- The rotating top of an outrunner motor on a farm aircraft. It joins magnet ring, shaft and propeller. 120,000 a year.
- Datum: motor's mounting face, z up on the shaft's axis.
- Magnet ring: steel, 108 mm outside, 105 mm bore, top face at z = 37, to be glued.
- Shaft: 12 mm, pressed in from above. Its head, 16 mm across and 3 mm high, rests on the cap at z = 47 and centres the propeller hub. The upper bearing's inner ring ends at z = 31, with a 1 mm preload washer on it, inside a 28 mm bore.
- Propeller hub: flat seat at z = 47, four M4 screws at (±11, ±11). Two bosses under it, 13 mm across at (±38, 0), reach down to z = 41.5.
- Fixed coils reach z = 35 and a radius of 48 mm.
- Torque 7.4 N m, for seconds 9; lift 180 N; up to 3,300 rpm.
- Cooling air enters at the motor's base and must leave past the coils.
- Dust and rain.

The cap carries torque straight from the ring to the propeller, so the shaft only has to locate and hold. A380 die-cast gives the fan ribs and air windows in one shot, and only the seats and threads are machined.

A spigot 3.5 mm deep centres the magnet ring. At 9 N m the glue there sees 9/0.0525 = 171 N over 1,155 mm², or 0.15 MPa. The shaft's bore runs from z = 32 to 47, which gives the shaft a seat 15 mm long and leaves the washer its 1 mm. The propeller's seat is faced square to that bore.

Between hub and rim the web is about 2 to 3 mm thick. Twelve ribs under it move the air, and twelve windows at a radius of 44.5 mm let it out. The ribs end at z = 36.5, which is 1.5 mm above the coils. Bosses under the seat hold about 9 mm of M4 thread, of which the screws use 5.5 mm.

The model, in CadQuery:

```python
"""Bell cap."""

import math
import cadquery as cq

STOCK = 0.4  # left on cast faces that are machined
BELL_D = 108
SHAFT_D = 12
BEARING_W = 8
BEARING_Z = (3, 23)
CAP_Z = 37
HUB_Z = 47
HUB_BOLTS = 22
FAN_RIBS = 12


def tan(angle):
    return math.tan(math.radians(angle))


def turned(points):
    """Corners (radius, z) or (radius, z, fillet), revolved about z."""
    corners = [p[:2] for p in points]
    profile = cq.Sketch().polygon(corners + corners[:1])
    for x, z, fillet in [p for p in points if len(p) == 3]:
        profile = profile.reset().vertices(cq.selectors.NearestToPointSelector((x, z, 0))).fillet(fillet)
    return cq.Workplane("XZ").placeSketch(profile.reset()).revolve(360, (0, 0, 0), (0, 1, 0))


BEARING_TOP = BEARING_Z[1] + BEARING_W
CAP_FOOT = BEARING_TOP + 1
RING_BORE, CAP_STEP = BELL_D - 3, 33.5


def cap_windows():
    """The ribs throw the air that has passed the coils out of these."""
    height = 42 - CAP_Z
    more = height * tan(4)
    lower = cq.Sketch().rect(7, 17).vertices().fillet(2.5).reset()
    upper = cq.Sketch().rect(7 + 2 * more, 17 + 2 * more).vertices().fillet(2.5 + more).reset()
    window = (
        cq.Workplane("XY", origin=(0, 0, CAP_Z))
        .placeSketch(lower, upper.moved(cq.Location((0, 0, height))))
        .loft(ruled=True)
    )
    return cq.Workplane("XY").polarArray(44.5, 0, 360, FAN_RIBS).eachpoint(window.val())


r, step, bore = BELL_D / 2 + 1, RING_BORE / 2, SHAFT_D / 2
seat = [(step - 0.4, CAP_STEP), (step, CAP_STEP + 0.4), (step, CAP_Z), (r, CAP_Z)]
top = HUB_Z + STOCK
shaft = [(bore, top), (bore, CAP_FOOT), (8.4, CAP_FOOT)]

boss = cq.Solid.makeCone(4, 4 + 6.5 * tan(3), 6.5, pnt=cq.Vector(0, 0, 37.5))
bosses = cq.Workplane("XY").rarray(HUB_BOLTS, HUB_BOLTS, 2, 2).eachpoint(boss)

more = 3 * tan(4)
rib = (
    cq.Workplane("XY", origin=(0, 0, 36.5))
    .rect(21, 1.6)
    .workplane(offset=3)
    .rect(21 + 2 * more, 1.6 + 2 * more)
    .loft(ruled=True)
)
ribs = cq.Workplane("XY").polarArray(40, 180 / FAN_RIBS, 360, FAN_RIBS).eachpoint(rib.val())

cap = (
    turned([*shaft, (9, 43.5), (21, 43.5, 1), (27, 38.8, 3), (step - 2.6, 38, 1), (step - 2.2, CAP_STEP), *seat, (r - 0.15, 40, 1.5), (28.5, 41, 2), (22.5, top, 2)])
    .union(bosses)
    .union(ribs)
    .cut(cap_windows())
)
# the propeller's seat is faced square to the bore
cap = cap.cut(cq.Workplane("XY", origin=(0, 0, HUB_Z)).circle(BELL_D / 2).extrude(1))
cap = (
    cap.faces(">Z")
    .workplane(origin=(0, 0, HUB_Z))
    .rarray(HUB_BOLTS, HUB_BOLTS, 2, 2)
    .hole(4)
)

result = cap
```
